Each motor core has 27 slots, and each slot needs insulation between the copper and the sheet steel's edges: 540,000 pieces a year.

The slot is 28 mm long, the core's full length. Its sides open outward at 13.3° to each other from a round bottom of 1.5 mm radius, which lies 33 mm from the core's centre. They end at 47.5 mm, where the tooth tips narrow the mouth to 2.2 mm, or 4.3 mm in three of the slots. The piece goes in along the slot before winding. Moulded parts cover the core's end faces and begin right at them.

The wire is 1 mm thick and pulled tight, but leaves 0.27 mm free along each slot wall. The winding runs at 24 V and about 115 °C, and is varnished afterwards.

At 24 V the film has less to do against voltage than against steel edges that rub through enamel. PET film 0.25 mm thick is tough enough for that, stands the temperature and just fits the 0.27 mm beside the coil.

One strip covers both walls and the bottom, so there is no joint for a wire to find. It is cut on a steel-rule die, which costs little, and folded hot over a form. The fold follows the slot's bottom, with 1.5 mm radius outside and 1.25 inside, so no copper room is lost there.

The legs reach out to about 47.1 mm from the centre, 0.4 mm short of the tooth tips, and leave the mouth open for the wire. The liner is 28 mm long and ends flush with the core, where the moulded parts take over.

CAD program (CadQuery, mm):

```python
"""Slot liner. A strip of film, folded round the slot's root."""

from math import cos, radians, sin
import cadquery as cq

SLOTS = 27
SHEET, SHEETS = 0.5, 56
STACK_Z = SHEET * SHEETS / 2
SLOT_PITCH = 360 / SLOTS
TOOTH_W = 5
SLOT_ROOT_R = 1.5
LINER_T, LINER_TOP = 0.25, 47.25

HALF_SLOT = radians(SLOT_PITCH / 2)
SLOT_APEX = TOOTH_W / 2 / sin(HALF_SLOT)  # where the flanks of two teeth would meet
ROOT_X = SLOT_APEX + SLOT_ROOT_R / sin(HALF_SLOT)  # centre of the root's arcs


def flank(inset, side):
    length = LINER_TOP - SLOT_APEX
    return (
        SLOT_APEX + length * cos(HALF_SLOT) + inset * sin(HALF_SLOT),
        side * (length * sin(HALF_SLOT) - inset * cos(HALF_SLOT)),
    )


def root(inset, side):
    """Where the root's arc meets the flank."""
    radius = SLOT_ROOT_R - inset
    return (ROOT_X - radius * sin(HALF_SLOT), side * radius * cos(HALF_SLOT))


liner = (
    cq.Workplane("XY")
    .moveTo(*flank(0, 1))
    .lineTo(*flank(LINER_T, 1))
    .lineTo(*root(LINER_T, 1))
    .threePointArc((ROOT_X - SLOT_ROOT_R + LINER_T, 0), root(LINER_T, -1))
    .lineTo(*flank(LINER_T, -1))
    .lineTo(*flank(0, -1))
    .lineTo(*root(0, -1))
    .threePointArc((ROOT_X - SLOT_ROOT_R, 0), root(0, 1))
    .close()
    .extrude(STACK_Z, both=True)
)

result = liner
```
